- Keeps two 6805 bearings in the hub of a turning camera head.
- The bearings, 37 mm outside, end flush with the hub's top. Their inner rings, 28.8 mm across, turn.
- Hub: 56 mm across, with three M3 threads 7 deep on a 47 mm circle.
- A gear's hub, 28.8 mm across, turns in the middle and stands on the inner rings. The gear itself starts 5 mm above the hub's top.
- The head's weight rests on a shoulder under the bearings. This part is loaded only when the robot lies on its back for service: 2.1 kg, or 21 N.
- Inside the sealed body. 100 a year.

With 21 N to hold, a flat ring is enough; what matters is the room. Sheet of 2 mm and low button heads of about 1.7 mm take 3.7 of the 5 mm under the gear.

The hole is 34 mm. It laps the 37 mm outer ring by 1.5 mm all round and clears the turning hub by 2.6 mm. The outside matches the hub's 56 mm, which leaves 2.8 mm of metal beyond the three 3.4 mm screw holes.

The ring is laser-cut from 304 stainless steel and tumbled, so no burr can fall into the bearings. It needs no bend and no machining, and being flat on both faces it can be fitted either way up.

The part in CadQuery (millimetres):

```python
"""Bearing retainer."""

import cadquery as cq

HUB_D = 56
RETAINER_PCD = 47
CLEAR = {2.5: 2.9, 3: 3.4, 4: 4.5, 5: 5.5, 6: 6.6, 8: 9}

result = (
    cq.Workplane("XY")
    .circle(HUB_D / 2)
    .circle(34 / 2)
    .extrude(2)
    .faces(">Z")
    .workplane(origin=(0, 0, 2))
    .polarArray(RETAINER_PCD / 2, 0, 360, 3)
    .hole(CLEAR[3])
)
```
